This bracket hangs from a pan hub and carries the tilt motor of a stage mirror. From the point where the two axes cross, the hub's face is 30 mm up (25.4 across, spigot 7.7 x 1.8, two M3 18 apart); the motor's face is 26.5 mm out along the tilt axis, with its 42 mm square body reaching 20.5 mm past the pan axis (pilot 22 x 2, M3 on a 31 square). A fixed pin, 6.35 across, hangs down to height 28, 21.9 mm from the pan axis and, with the bracket centred, 135° round by the rear from the tilt motor's face; it must stop the bracket 116° either side of centre. The tilt motor's lead, in a 5 mm sleeve, is tied to the outside with a 2.5 mm tie. A hand may press on the motor's rear end with 50 N. 1,500 a year.

Two faces at a right angle call for one sheet with one bend. The top is a disc of 32 under the hub, small enough to pass inside the stop pin, with an arm leading to the leg.

The arm doubles as the pan stop: its front corner meets the pin at one end of travel and its back edge at the other. That edge can lie only 4 mm behind the pan axis, so the fold is 26 mm wide.

The fold is thus the weak section. With 50 N at 48 mm, 2,400/(26 × 2²/6) = 139 MPa. Aluminium sheet yielding near 190 would leave little, so I choose S355 steel, 2 mm thick, laser-cut and bent at a 3 mm inside radius, then powder-coated.

Below the fold the leg widens to 57 mm, which takes the motor's 22.3 mm pilot hole and four screws, and two slots for the tie beside them. They lean 35° to follow the lead.

The model, in CadQuery:

```python
"""Yoke. Its origin is where the two axes cross. The arm's front corner and its back edge are the pan stops."""

from math import cos, hypot, radians
import cadquery as cq

sheet = 2
m3_clear = 3.4
hook_z = 174
motor_pitch = 31
pilot_hole = 22.3
tilt_z = 134
hub_l = 9
hub_gap = 1
hub_screw_pitch = 18
spigot_hole = 8
stop_d = 6.35
yoke_face, yoke_front, yoke_disc_d = 26.5, 22, 32
yoke_fold = 3                                   # inside radius, the least for S355
leg_back, leg_down, leg_r, leg_top_r = 35, 22, 6, 10
tie_x, tie_z, tie_lean, tie_w, tie_t = 27, -12, 35, 2.5, 1
pan_travel = 230
overtravel = 1
sleeve_d = 5
motor_holes = [(u * motor_pitch / 2, v * motor_pitch / 2) for u, v in ((1, 1), (-1, 1), (-1, -1), (1, -1))]
yoke_top = hook_z - hub_gap - hub_l - tilt_z
stop_circle = hypot(*motor_holes[0])
pan_stop_edge = stop_circle * cos(radians(pan_travel / 2 + overtravel - 45)) - stop_d / 2


def tie_slots(plane):
    """Two slots for a cable tie that holds the tilt lead to a sheet."""
    return (
        plane.rarray(sleeve_d + tie_t + 0.9, 1, 2, 1)
        .rect(sheet, tie_w + 1)
        .extrude(sheet)
        .edges("|Y")
        .fillet(0.4)
    )


fold_y, fold_z = yoke_face - yoke_fold, yoke_top - sheet - yoke_fold

top = cq.Workplane("XY", origin=(0, 0, yoke_top - sheet))
disc = top.circle(yoke_disc_d / 2).extrude(sheet)
hub_holes = (
    top.circle(spigot_hole / 2).extrude(sheet)
    .rarray(hub_screw_pitch, 1, 2, 1).circle(m3_clear / 2).extrude(sheet)
)

arm = (
    cq.Workplane("YZ", origin=(-yoke_front, 0, 0))
    .moveTo(-pan_stop_edge, yoke_top - sheet)
    .lineTo(fold_y, yoke_top - sheet)
    .tangentArcPoint((yoke_face, fold_z), relative=False)
    .lineTo(yoke_face, fold_z - sheet)
    .lineTo(yoke_face + sheet, fold_z - sheet)
    .lineTo(yoke_face + sheet, fold_z)
    .tangentArcPoint((fold_y, yoke_top), relative=False)
    .lineTo(-pan_stop_edge, yoke_top)
    .close()
    .extrude(yoke_front + pan_stop_edge)
)

back = cq.Workplane("XZ", origin=(0, yoke_face + sheet, 0))
leg = (
    back.moveTo(-yoke_front, -leg_down)
    .rect(yoke_front + leg_back, leg_down + fold_z - sheet / 2, centered=False)
    .extrude(sheet)
    .edges("|Y").edges("<Z").fillet(leg_r)
    .edges("|Y").edges(">Z").edges(">X").fillet(leg_top_r)
)
leg_holes = (
    back.circle(pilot_hole / 2).extrude(sheet)
    .pushPoints(motor_holes).circle(m3_clear / 2).extrude(sheet)
)
leg = leg.cut(leg_holes).cut(
    tie_slots(back.transformed(offset=(tie_x, tie_z, 0), rotate=(0, 0, -tie_lean)))
)

result = disc.union(arm).cut(hub_holes).union(leg)
```
